Design the rail that joins a front and a rear post on each side of a tabletop instrument's frame, at the top and at the bottom.

- The posts are 30 x 30 mm aluminium slot profile, 8 mm slots, with 285 mm between their facing sides. The rail lies flush with them.
- At each end a catalogue corner bracket holds it with an M5 screw, 39 mm from the post.
- The upper rails carry a deck on five M5 screws, 49, 100, 151, 202 and 253 mm from the front end. The lower ones hold a floor sheet on two, 40 mm either side of the middle.
- A hand may lean on the instrument with 100 N, about 290 mm ahead of the frame.
- The laboratory will add clamps and cable ties wherever it needs them.

Dry indoor use. Four a year.

The rail needs screws on several faces, at different places top and bottom, and more later. A slotted profile takes them all without a drilled hole, so I use the posts' own section: 30 x 30 mm with an 8.2 mm slot in each face, in 6063-T6.

It is sawn to 285 mm with square ends, which butt against the posts and set the frame's depth. Nothing else is machined. M5 nuts slide in the slots to wherever deck, floor or bracket wants them, so one piece serves at top and bottom, left and right.

The slot is 9 mm deep, with lips 2.1 mm thick for the nuts to pull on. The outer corners are rounded by 2 mm. At four a year, stock profile also avoids any die or fixture.

At this depth the frame does not stand up to the leaning hand by itself. 100 N at 290 mm ahead tips it with 29 N m about its front edge, while some 7 kg acting about 170 mm behind that edge hold it with only 12 N m, so it lifts at about 40 N. So I fix each lower rail down to the table before anyone uses the instrument. An angle bracket for profile 30, with its upright hole 15 mm above the table, is screwed to the table top and to an M5 nut in the outer slot, 15 mm from the rail's rear end. That is 300 mm behind the front edge, where the two brackets together hold the missing 17 N m with 17 N m / 0.3 m = 57 N. The nut is of the kind that turns in through the slot's mouth, since the posts close the slot's ends, and the rail needs no hole for it.

The part in CadQuery (millimetres):

```python
"""Side rail. It runs along z, and z = 0 is the middle of its length, not its front end."""

import cadquery as cq

PROFILE = 30
PROFILE_R = 2
SLOT = 8.2
SLOT_LIP = 2.1
SLOT_ROOM = 16.5
SLOT_SIDE = 5.6
SLOT_DEPTH = 9
CORE_HOLE = 7.3
CORNER_HOLE = 4.2
CORNER_HOLE_AT = 11.6
SIDE_RAIL_L = 285


def slot_outline():
    """The slot in the upper face, from its left lip round to its right."""
    face, room = PROFILE / 2, SLOT_ROOM / 2
    half = [(SLOT / 2, face), (SLOT / 2, face - SLOT_LIP), (room, face - SLOT_LIP), (room, face - SLOT_SIDE), (room - SLOT_DEPTH + SLOT_SIDE, face - SLOT_DEPTH)]
    return [(-x, y) for x, y in half] + half[::-1]


length = SIDE_RAIL_L

profile = (
    cq.Workplane("XY")
    .box(PROFILE, PROFILE, length)
    .edges("|Z")
    .fillet(PROFILE_R)
    .faces(">Z")
    .workplane(origin=(0, 0, 0))
    .hole(CORE_HOLE)
    .faces(">Z")
    .workplane(origin=(0, 0, 0))
    .rarray(2 * CORNER_HOLE_AT, 2 * CORNER_HOLE_AT, 2, 2)
    .hole(CORNER_HOLE)
)

slot = cq.Workplane("XY").polyline(slot_outline()).close().extrude(length / 2, both=True)
for i in range(4):
    profile = profile.cut(slot.rotate((0, 0, 0), (0, 0, 1), 90 * i))

result = profile
```
